This part holds the tilting eye of a sewer camera. The datum is the front face of the barrel behind it, forward positive. The barrel is 73 mm across, with a 67 mm seat 6 mm deep, then an M66 × 1 thread for 6 mm. It also centres the gear that the rotate motor's pinion runs on.

The eye is a 59 mm ball with flats 38 mm apart. It turns ±135° about a cross axis at 35, on 8 mm shafts in 8 × 12 × 2.5 bearings. One shaft is driven through 13 mm gears at 22 and 9 from a motor behind. Wires enter by the other. The rotate motor, 12 mm across, reaches to 7, 22.5 mm off centre. Both motors sit in a round frame, 59.92 mm across, which two M3 screws hold to the back of this part at 2. Bumpers on the front end at 61 and can take 400 N sideways. Gas at 1 bar inside, sewage outside; 300 a year.

I turn and thread a 6061 blank, then mill the rest: one piece keeps both bearings in line. The spigot has only 0.08 mm of play in the 67 mm seat, so the pinion keeps its distance from the barrel's gear. An O-ring in the spigot seals the joint.

The slot is 39 mm wide and leaves the eye 0.5 mm each side. Its floor is at 16, with a stepped bowl for the ball down to 4.5, and the cheeks end at 51. Each cheek has a pocket from outside, for gears on one side and wires on the other, under a sealed cover. The 6.1 mm of metal below the pocket carries the side load: 400 N × 45 mm / 304 mm³ = 59 MPa.

Each shaft passes a closed groove, 11.25 mm across and 2 mm wide, for its ring seal, with the bearing on the dry side. A curved groove behind the first idler stops a pin in that gear, so the wires can't be wound up. The front tapers to 59 mm.

The part in FreeCAD (millimetres):

```python
"""Camera fork. z runs forward; the barrel's front face, the brief's datum, lies at z = 59."""

import math
import FreeCAD as App
import Part
from FreeCAD import Vector

Z = Vector(0, 0, 1)
NX = Vector(-1, 0, 0)
NZ = Vector(0, 0, -1)
SIDES = (1, -1)  # +x has the gears, -x the wires; the front points to +z
PITCH = {1.6: 0.35, 2: 0.4, 3: 0.5, 4: 0.7, 5: 0.8, 6: 1}
TAP_RUN_OUT = 2
DRILL_POINT = 140
REAM_RUN_OUT, REAM_BLIND_TO = 0.6, 8  # drilled past a blind reamed hole; wider blind seats are bored
GLAND_W = 2.2
GLAND_H = 1.15
FINE_GLAND_W = 1.4
FINE_GLAND_H = 0.75
FIT = 0.04
RING_PRESS = 0.01  # mean interference of a bearing's pressed ring
CAMERA_D = 73
FORK_Z = 59
PAN_Z = 94
TIP_Z = 110
SLOT_X = 19.5
SLOT_FLOOR = 75
SLOT_R = 6
POD_R = 29.5
POD_X = 19
CHEEK_SEAT, CHEEK_COVER_W, CHEEK_COVER_Z, CHEEK_BEVEL = 30.3, 29, (62.2, 105.5), (33.6, 2.2)  # the bevel round each cover's recess: x of its foot, size
CHEEK_SCREWS = [(s * 11.5, 80 + k * 12.5) for s in SIDES for k in (-1, 0, 1)]  # they draw each cover down on metal, all along its O-ring
BUMPER_SCREWS = [(23, 7), (23, -7)]
PAN_BEARING = (8, 12, 2.5)
FINE_MODULE, SUN_TEETH, PLANET_TEETH, PAN_TEETH = 0.5, 72, 18, 26
ROTATE_Y = FINE_MODULE * (SUN_TEETH + PLANET_TEETH) / 2
ROTATE_MOTOR_Z = 23
PAN_IDLERS = [PAN_Z - k * FINE_MODULE * PAN_TEETH for k in (1, 2)]
ROTATE_MOTOR = (12, 43, 3, 4)
CHEEK_FLOOR, PAN_GEAR_X, PAN_GEAR_W, CHEEK_POCKET_W, CHEEK_POCKET_Z, CHEEK_SEAL = 25.6, 25.9, 2.4, 15, 65.8, 1.5
PAN_GLAND = (11.25, 2)
PAN_RING_X = 21.3
PAN_RANGE, PAN_STOP_R, PAN_STOP_DEPTH = 135, 3.9, 2  # a pin in the first idler meets the ends of a groove 5 degrees past the range
FORK_ROOM_D = 60
FORK_ROOM_Z = 61
FRAME_SCREWS = [(16, 17), (-9, -22.5)]
FILL_AT = (0, -27.5)
CHECK_VALVE = (2.5, 5.8)  # under the fill screw, in whose thread the gas adapter goes


def corners(rows):
    """Rows of a turned section as (radius, z, arc radius), with their chamfers worked in."""
    rows = [(row[0] / 2, row[1], *row[2:], 0, 0)[:4] for row in rows]
    out = []
    for k, (r, z, edge, arc) in enumerate(rows):
        if not edge:
            out.append((r, z, arc))
            continue
        for other in (rows[k - 1], rows[(k + 1) % len(rows)]):
            step = edge / math.dist((r, z), other[:2])
            out.append((r + (other[0] - r) * step, z + (other[1] - z) * step, 0))
    return out


def half_section(rows):
    points = corners(rows)
    edges = []
    for a, b in zip(points[-1:] + points, points):
        start, end = Vector(a[0], 0, a[1]), Vector(b[0], 0, b[1])
        if b[2]:
            chord = end - start
            sagitta = b[2] - math.sqrt(b[2] ** 2 - (chord.Length / 2) ** 2)
            outward = Vector(chord.z, 0, -chord.x) * (sagitta / chord.Length)
            edges.append(Part.Arc(start, (start + end) * 0.5 + outward, end).toShape())
        else:
            edges.append(Part.LineSegment(start, end).toShape())
    return Part.Face(Part.Wire(edges))


def gland(d, z, width=GLAND_W, depth=GLAND_H):
    """Rows of an O-ring groove in a spigot, with its middle at z."""
    root = round(2 * d) / 2 - 2 * depth
    return [(d, z - width / 2), (root, z - width / 2), (root, z + width / 2), (d, z + width / 2)]


def drill(at, way, d, depth, kind="drill", through=False, point=DRILL_POINT):
    """The cutter for a hole along x or z. Threads stand at their major diameter."""
    r, end = d / 2, depth
    rows = [(0, 0), (r, 0), (r, end)]
    if kind == "tap" and not through:
        r, end = r - PITCH[d] / 2, end + TAP_RUN_OUT * PITCH[d]
        rows += [(r, depth), (r, end)]
    if kind == "ream" and not through and d <= REAM_BLIND_TO:
        r, end = r - (0.1 if d > 3.5 else 0.05), end + REAM_RUN_OUT
        rows += [(r, depth), (r, end)]
    pointed = kind in ("tap", "drill") and not through
    rows.append((0, end + pointed * r / math.tan(math.radians(point / 2))))
    points = [at + Vector(0, u, 0) + way * v for u, v in rows]
    return Part.Face(Part.makePolygon(points + points[:1])).revolve(at, way, 360)


def slot(x, half, width, z):
    """A slot along y; half is the distance from its middle to the centre of each end."""
    r = width / 2
    return Part.Face(Part.Wire([
        Part.LineSegment(Vector(x + r, -half, z), Vector(x + r, half, z)).toShape(),
        Part.Arc(Vector(x + r, half, z), Vector(x, half + r, z), Vector(x - r, half, z)).toShape(),
        Part.LineSegment(Vector(x - r, half, z), Vector(x - r, -half, z)).toShape(),
        Part.Arc(Vector(x - r, -half, z), Vector(x, -half - r, z), Vector(x + r, -half, z)).toShape(),
    ]))


def arc_slot(r, width, half_angle, centre):
    """A curved slot in a plane across x, with its middle toward +z."""
    def polar(radius, angle):
        a = math.radians(angle)
        return Vector(0, radius * math.sin(a), radius * math.cos(a))

    w = width / 2
    inner, outer = r - w, r + w
    arcs = [
        (polar(outer, -half_angle), polar(outer, 0), polar(outer, half_angle)),
        (polar(outer, half_angle), polar(r, half_angle) + polar(w, half_angle + 90), polar(inner, half_angle)),
        (polar(inner, half_angle), polar(inner, 0), polar(inner, -half_angle)),
        (polar(inner, -half_angle), polar(r, -half_angle) + polar(w, -half_angle - 90), polar(outer, -half_angle)),
    ]
    return Part.Face(Part.Wire([Part.Arc(*[centre + p for p in arc]).toShape() for arc in arcs]))


FORK_RING_Z = FORK_Z - 3
FORK_SEAT = 67
FORK_SPIGOT = FORK_SEAT - 2 * FIT  # it centres the fork, and with it the rotate pinion on the sun gear
FORK = [(66, FORK_Z - 13, 0.6), (66, FORK_Z - 7.5), (64.5, FORK_Z - 7.5), (64.5, FORK_Z - 5.5), (FORK_SPIGOT, FORK_Z - 5.5), *gland(FORK_SPIGOT, FORK_RING_Z), (FORK_SPIGOT, FORK_Z),
        (71.5, FORK_Z), (71.5, 68), (59, TIP_Z, 0, 150),
        (0, TIP_Z), (0, FORK_ROOM_Z), (FORK_ROOM_D, FORK_ROOM_Z), (FORK_ROOM_D, FORK_Z - 13, 0.4)]
PAN_GLANDS = [(Vector(s * (PAN_RING_X + PAN_GLAND[1] / 2), 0, PAN_Z), Vector(-s, 0, 0), *PAN_GLAND, "flat") for s in SIDES]
FORK_BORES = [*[(Vector(s * CHEEK_FLOOR, 0, PAN_Z), Vector(-s, 0, 0), *size) for s in SIDES
                for size in ((PAN_BEARING[0] + 0.2, CHEEK_FLOOR - SLOT_X, "drill", True), (9.8, PAN_BEARING[2] + 0.15, "flat"), (PAN_BEARING[1] - RING_PRESS, PAN_BEARING[2], "ream"))],
              *[(Vector(CHEEK_FLOOR, 0, z), NX, 2, 4, "ream") for z in PAN_IDLERS],
              (Vector(0, ROTATE_Y, FORK_ROOM_Z), Z, ROTATE_MOTOR[0] + 0.5, ROTATE_MOTOR_Z + ROTATE_MOTOR[1] + 0.5 - FORK_ROOM_Z, "flat"),
              *[(Vector(s * CHEEK_SEAT, y, z), Vector(-s, 0, 0), 2, 5.2, "tap") for s in SIDES for y, z in CHEEK_SCREWS],
              *[(Vector(s * x, y, TIP_Z), NZ, 2, 4.8, "tap") for s in SIDES for x, y in BUMPER_SCREWS],
              *[(Vector(x, y, FORK_ROOM_Z), Z, 3, 6, "tap") for x, y in FRAME_SCREWS],
              (Vector(*FILL_AT, SLOT_FLOOR), NZ, 3, 6, "tap"), (Vector(*FILL_AT, FORK_ROOM_Z), Z, CHECK_VALVE[0], 7.5, "drill", True)]
TUNNELS, TUNNEL_END = [(PAN_GEAR_X + PAN_GEAR_W / 2, PAN_GEAR_W + 0.7), (-26.5, 4.3)], PAN_IDLERS[1] + 1.2  # for the gears and for the wires: x, width
BOWL_STEPS, BOWL_RIM_Z, CHEEK_PLAY = [(POD_X, 68), (15, PAN_Z - POD_R - 1)], 70.5, 0.3  # the steps: radius, floor


def cheek_shape(width, rear, front, corner, grow, x):
    """Round toward the nose, squared off toward the barrel; a wire in the plane at x."""
    half, middle = width / 2 + grow, front - width / 2
    low, r = rear - grow, corner + grow
    k = r * (1 - math.sqrt(0.5))
    return Part.Wire([
        Part.Arc(Vector(x, -half, middle), Vector(x, 0, middle + half), Vector(x, half, middle)).toShape(),
        Part.LineSegment(Vector(x, half, middle), Vector(x, half, low + r)).toShape(),
        Part.Arc(Vector(x, half, low + r), Vector(x, half - k, low + k), Vector(x, half - r, low)).toShape(),
        Part.LineSegment(Vector(x, half - r, low), Vector(x, r - half, low)).toShape(),
        Part.Arc(Vector(x, r - half, low), Vector(x, k - half, low + k), Vector(x, -half, low + r)).toShape(),
        Part.LineSegment(Vector(x, -half, low + r), Vector(x, -half, middle)).toShape(),
    ])


def cheek_outline(grow, x):
    return cheek_shape(CHEEK_COVER_W, *CHEEK_COVER_Z, 5, grow, x)


def cheek_pocket(grow, x):
    return cheek_shape(CHEEK_POCKET_W, CHEEK_POCKET_Z, PAN_Z + CHEEK_POCKET_W / 2, 4.3, grow, x)


fork = half_section(FORK).revolve(Vector(0, 0, 0), Z, 360)

opening = Part.makeBox(2 * SLOT_X, 2 * CAMERA_D, 2 * TIP_Z - SLOT_FLOOR, Vector(-SLOT_X, -CAMERA_D, SLOT_FLOOR))
opening = opening.makeFillet(SLOT_R, [e for e in opening.Edges if e.BoundBox.YLength > 1])
fork = fork.cut(opening)

bowl = Part.makeBox(2 * SLOT_X, 47, POD_R, Vector(-SLOT_X, -23.5, BOWL_RIM_Z))
bowl = bowl.makeFillet(8.3, [e for e in bowl.Edges if e.BoundBox.ZLength > 1])
fork = fork.cut(bowl)
for r, floor in BOWL_STEPS:
    fork = fork.cut(Part.makeCylinder(r, POD_R, Vector(0, 0, floor)))
fork = fork.removeSplitter()

for s, (x, width) in zip(SIDES, TUNNELS):
    seat = s * CHEEK_SEAT
    fork = fork.cut(Part.Face(cheek_outline(CHEEK_PLAY, seat)).extrude(Vector(s * 10, 0, 0)))

    top, depth = sum(CHEEK_BEVEL), CHEEK_BEVEL[1] + 0.5
    grow = CHEEK_PLAY + CHEEK_BEVEL[1]
    bevel = Part.makeLoft([cheek_outline(grow, s * top), cheek_outline(grow - depth, s * (top - depth))], True, True)
    fork = fork.cut(bevel)

    fork = fork.cut(Part.Face(cheek_pocket(0, seat)).extrude(Vector(s * (CHEEK_FLOOR - CHEEK_SEAT), 0, 0)))

    down = Vector(-s * FINE_GLAND_H, 0, 0)
    groove = Part.Face(cheek_pocket(CHEEK_SEAL + FINE_GLAND_W / 2, seat)).extrude(down)
    groove = groove.cut(Part.Face(cheek_pocket(CHEEK_SEAL - FINE_GLAND_W / 2, seat)).extrude(down))
    fork = fork.cut(groove)

    fork = fork.cut(slot(x, 6.5, width, FORK_ROOM_Z).extrude(Vector(0, 0, TUNNEL_END - FORK_ROOM_Z)))

pan_stop = arc_slot(PAN_STOP_R, 2.5, PAN_RANGE + 1, Vector(CHEEK_FLOOR, 0, PAN_IDLERS[0]))
fork = fork.cut(pan_stop.extrude(NX * PAN_STOP_DEPTH))

for bore in [*FORK_BORES, *PAN_GLANDS]:
    fork = fork.cut(drill(*bore))

result = fork.removeSplitter()
Part.show(result)
```
